- Sets by hand how deep a printing blade goes, and links the blade's bridge to the air cylinder below.
- Datum: the bridge's top face, at the middle setting. The bridge is 12 mm thick with an 18 mm hole; the knob must turn in it but not come out.
- The cylinder's rod is 12 mm thick and ends 31 mm below the datum. An M8 stud continues from it to 45 mm above the datum.
- Adjustment: the bridge must go 22 mm down and 16 mm up along the stud. At the lowest setting, with the blade down, the bridge's underside is 4 mm above the cylinder.
- An M8 nut, 13 mm across flats and 6.8 mm high, locks the setting from above.
- The rod pulls down with up to 460 N; on the way up it lifts only the blade unit.
- A second knob stands 84 mm away.
- Inky hands, solvent wipes. 600 a year.

Everything here is round, so the knob is turned from 6061 bar, knurled and anodised. A 17.9 mm spigot turns in the bridge. A 24 mm shoulder above takes the pull, 460 N on about 200 mm², or 2.3 MPa. A circlip in a groove below lifts the blade.

The spigot ends 3 mm under the bridge, so 1 mm is left above the cylinder at the lowest setting. It is bored to 12.5 mm so that the rod can enter; otherwise the two would meet after 16 mm of the 22 mm downward feed.

The M8 thread is 22 mm long. Above it a 20 mm recess takes the lock nut. With the nut this low, 22 + 16 + 6.8 = 44.8 mm just fits the 45 mm of stud. The grip is 33 mm across and the knob's top is 39 mm above the bridge, leaving 51 mm between neighbouring grips for fingers.

CAD program (FreeCAD, mm):

```python
"""Depth knob."""

import FreeCAD as App
import Part
from FreeCAD import Vector

BRIDGE_T = 12
DEPTH_SPIGOT = 18
DEPTH_CIRCLIP = (17, 1.2, 3.9, 2.4)
DEPTH_THREAD = 22
DEPTH_ROD_ROOM, DEPTH_NUT_ROOM = 12.5, 20


def turned(*corners):
    """A body of revolution about z, through corners (diameter, z)."""
    points = [Vector(d / 2, 0, z) for d, z in corners]
    face = Part.Face(Part.makePolygon(points + points[:1]))
    return face.revolve(Vector(0, 0, 0), Vector(0, 0, 1), 360)


d, (groove, t, *_), low = DEPTH_SPIGOT - 0.1, DEPTH_CIRCLIP, -BRIDGE_T - 3
spigot = [(8, 0), (DEPTH_ROD_ROOM, 0), (DEPTH_ROD_ROOM, low), (d, low), (d, -BRIDGE_T - t - 0.1), (groove, -BRIDGE_T - t - 0.1), (groove, -BRIDGE_T), (d, -BRIDGE_T), (d, 0)]
knob = turned(*spigot, (24, 0), (24, 12), (33, 12), (33, 38), (31, 39), (DEPTH_NUT_ROOM, 39), (DEPTH_NUT_ROOM, DEPTH_THREAD), (8, DEPTH_THREAD))

result = knob
Part.show(result)
```
